Rear shield of a hollow motor; it also holds a 6 N m brake. Depths run rearward from the front of the rear shaft bearings, and angles clockwise as seen from the front.
- Motor housing: 115.02 bore ending at 7.5; eight radial countersunk M2.5 × 6 screws at 3.5, from 10° at 45°; a 3.1 slot at 270° for a radial 3 mm pin at 5.
- Two bearings, 65 outside, 0 to 14, sliding; a wave spring, 60 × 64.5, presses them forward from 15.5 with 100 N.
- Winding: 78 to 104 across, back to 3.8.
- Lead plugs, up to 11.5 × 5, pass through near radius 47.5 at −1°, −33° and 179°.
- Brake: 96 outside, 11.5 thick, front at 9; its bore is 72 for the first 8.5, then 60; four M2.5 × 16 screws on 90, from 45°.
- Shell: foot at 9, its skirt bored 119 and centred by the housing; eight M2.5 screws on 110, from 32°, enter 5.5. A 2 × 8 spring pin on 109 at 90° clocks it.
- A 57 hub turns inside, behind the bearings.

500 a year.

The loads are small: 6 N m of brake torque and 100 N from a spring. 6061-T6 is enough, turned with the spigot and the bearing bore in one chucking, because these two keep the shaft in line.

The winding reaches past the bearings' front, so I mill a recess 5 deep between 72 and 105.2 and let the winding stand in it. A web of 4 mm remains, into which the brake's screws bite. The outer wall beside the recess is 4.9 thick and takes the shell's M2.5 threads, 6.2 deep.

The bearing bore runs on to 15.5 and ends at a lip of 61, the spring's back stop, which still clears the turning hub. Outside, the seat's own hub is 71.96 and centres the brake.

Three curved slots, 10 wide and about 15 long, let the leads through with their plugs on. The rear rim is 118.7 across: it stops on the housing's end, and stays 0.3 smaller than the shell's skirt so that it cannot push the shell off centre.

The model, in CadQuery:

```python
"""Brake seat. The motor's rear shield: it holds the rear bearings, the brake and the adapter shell.

Names that end in _Z are stations along the whole joint, where the rear bearings' front lies at 97; the solid's own z = 0 is that front.
"""

import math
import cadquery as cq

M2_5_D, M2_5_PITCH, M2_5_CORE = 2.5, 0.45, 2.05
RUN_OUT = 3  # pitches of core hole under a blind thread
PILOT_PLAY = 0.04  # H7/g6, off the spigot
H7 = 0.02  # sliding seats of bought parts
RIM_PLAY = 0.3  # at the brake seat's rim: the housing's neck alone centres the shell
LEAD_IN, EDGE = 0.5, 0.3
MOTOR_END_Z = 96.5
MAIN_OUTSIDE, MAIN_WIDTH = 65, 7
REAR_PAIR_Z = 97
REAR_PAIR_END_Z = REAR_PAIR_Z + 2 * MAIN_WIDTH
HUB_D = 72
LIP_D = 61
LIP_T = 1.5
SPRING_ROOM = 1.5
SPRING_END_Z = REAR_PAIR_END_Z + SPRING_ROOM
DOWEL_PRESS = 2.98
STATOR_D = 115
WINDING_ROOM_D = 105.2
NECK_D = 119
NECK_END_Z = 104.5
# Hole patterns are (circle, count, start)
NECK_SCREWS = (STATOR_D, 8, 10)
NECK_SCREW_Z = (MOTOR_END_Z + NECK_END_Z) / 2
NECK_PIN = (STATOR_D, 1, 270)
NECK_PIN_Z = 102
NECK_PIN_DEPTH = 3.2
BRAKE_SEAT_Z, BRAKE_WEB_Z, BRAKE_Z = REAR_PAIR_Z, 102, 106
BRAKE_SCREWS = (90, 4, 45)
SHELL_SCREWS, SHELL_THREAD_DEPTH = (110, 8, 32), 6.2
SHELL_PIN = (109, 1, 90)
SHELL_PIN_D = 2
SHELL_PIN_DEPTH = 4
PHASE_ANGLES = (-1, -33)
THERMISTOR_ANGLE = 179
LEAD_SLOT_R, LEAD_SLOT_W = 47.5, 10  # the leads pass seat and shell with their plugs on
LEAD_SLOTS = [(angle - 3, angle + 3) for angle in (*PHASE_ANGLES, THERMISTOR_ANGLE)]
BRAKE_SEAT_SECTION = [
    (MAIN_OUTSIDE + H7, BRAKE_SEAT_Z, LEAD_IN), (STATOR_D + H7 - PILOT_PLAY, BRAKE_SEAT_Z, LEAD_IN),
    (STATOR_D + H7 - PILOT_PLAY, NECK_END_Z), (NECK_D - RIM_PLAY, NECK_END_Z), (NECK_D - RIM_PLAY, BRAKE_Z, EDGE), (HUB_D - PILOT_PLAY, BRAKE_Z),
    (HUB_D - PILOT_PLAY, SPRING_END_Z + LIP_T, LEAD_IN), (LIP_D, SPRING_END_Z + LIP_T, EDGE), (LIP_D, SPRING_END_Z),
    (MAIN_OUTSIDE + H7, SPRING_END_Z)]


def corners(section):
    """A half section as (radius, z from its front face), with its chamfers drawn."""
    front = min(point[1] for point in section)
    plain = [cq.Vector(point[0] / 2, point[1] - front) for point in section]
    points = []
    for k, here in enumerate(plain):
        if len(section[k]) == 2:
            points.append(here)
        else:
            points += [here + (other - here).normalized() * section[k][2] for other in (plain[k - 1], plain[(k + 1) % len(plain)])]
    return [(point.x, point.y) for point in points]


def around(pattern, z):
    circle, count, start = pattern
    return cq.Workplane("XY", origin=(0, 0, z)).polarArray(circle / 2, start, 360, count)


def drill(pattern, d, z, depth):
    """Axial holes from z; a negative depth runs forward."""
    return around(pattern, z).circle(d / 2).extrude(depth)


def drill_from_outside(pattern, d, z, depth):
    """Radial holes, which begin on the pattern's circle."""
    hole = cq.Solid.makeCylinder(d / 2, depth, cq.Vector(0, 0, 0), cq.Vector(-1, 0, 0))
    return around(pattern, z).eachpoint(lambda spot: hole.moved(spot), True)


def polar(radius, angle):
    return radius * math.cos(math.radians(angle)), radius * math.sin(math.radians(angle))


def lead_slots():
    """The ways of the motor and thermistor leads through the brake seat."""
    inner, outer = LEAD_SLOT_R - LEAD_SLOT_W / 2, LEAD_SLOT_R + LEAD_SLOT_W / 2
    slots = cq.Workplane("XY")
    for start, end in LEAD_SLOTS:
        middle = (start + end) / 2
        slots = (
            slots.moveTo(*polar(inner, start))
            .threePointArc(polar(inner, middle), polar(inner, end))
            .tangentArcPoint(polar(outer, end), relative=False)
            .threePointArc(polar(outer, middle), polar(outer, start))
            .tangentArcPoint(polar(inner, start), relative=False)
            .close()
        )
    return slots


def on_slot_rim(edge, z):
    """Whether an edge at that level lies off the axis, as only the lead slots' do."""
    center = edge.Center()
    return abs(center.z - z) < 1e-4 and math.hypot(center.x, center.y) > 1


web, back = BRAKE_WEB_Z - BRAKE_SEAT_Z, BRAKE_Z - BRAKE_SEAT_Z
seat = (
    cq.Workplane("XZ")
    .polyline(corners(BRAKE_SEAT_SECTION))
    .close()
    .revolve(360, (0, 0, 0), (0, 1, 0))
    .cut(cq.Workplane("XY").circle(WINDING_ROOM_D / 2).circle(HUB_D / 2).extrude(web))
    .cut(lead_slots().extrude(back))
)
seat = seat.edges().filter(lambda edge: on_slot_rim(edge, back)).chamfer(EDGE)

seat = (
    seat.cut(drill(BRAKE_SCREWS, M2_5_D, web, back - web))
    .cut(drill(SHELL_SCREWS, M2_5_CORE, back, -(SHELL_THREAD_DEPTH + RUN_OUT * M2_5_PITCH)))
    .cut(drill(SHELL_SCREWS, M2_5_D, back, -SHELL_THREAD_DEPTH))
    .cut(drill(SHELL_PIN, SHELL_PIN_D, back, -SHELL_PIN_DEPTH))
    .cut(drill_from_outside(NECK_SCREWS, M2_5_D, NECK_SCREW_Z - BRAKE_SEAT_Z, STATOR_D - WINDING_ROOM_D))
    .cut(drill_from_outside(NECK_PIN, DOWEL_PRESS, NECK_PIN_Z - BRAKE_SEAT_Z, NECK_PIN_DEPTH))
)

result = seat
```
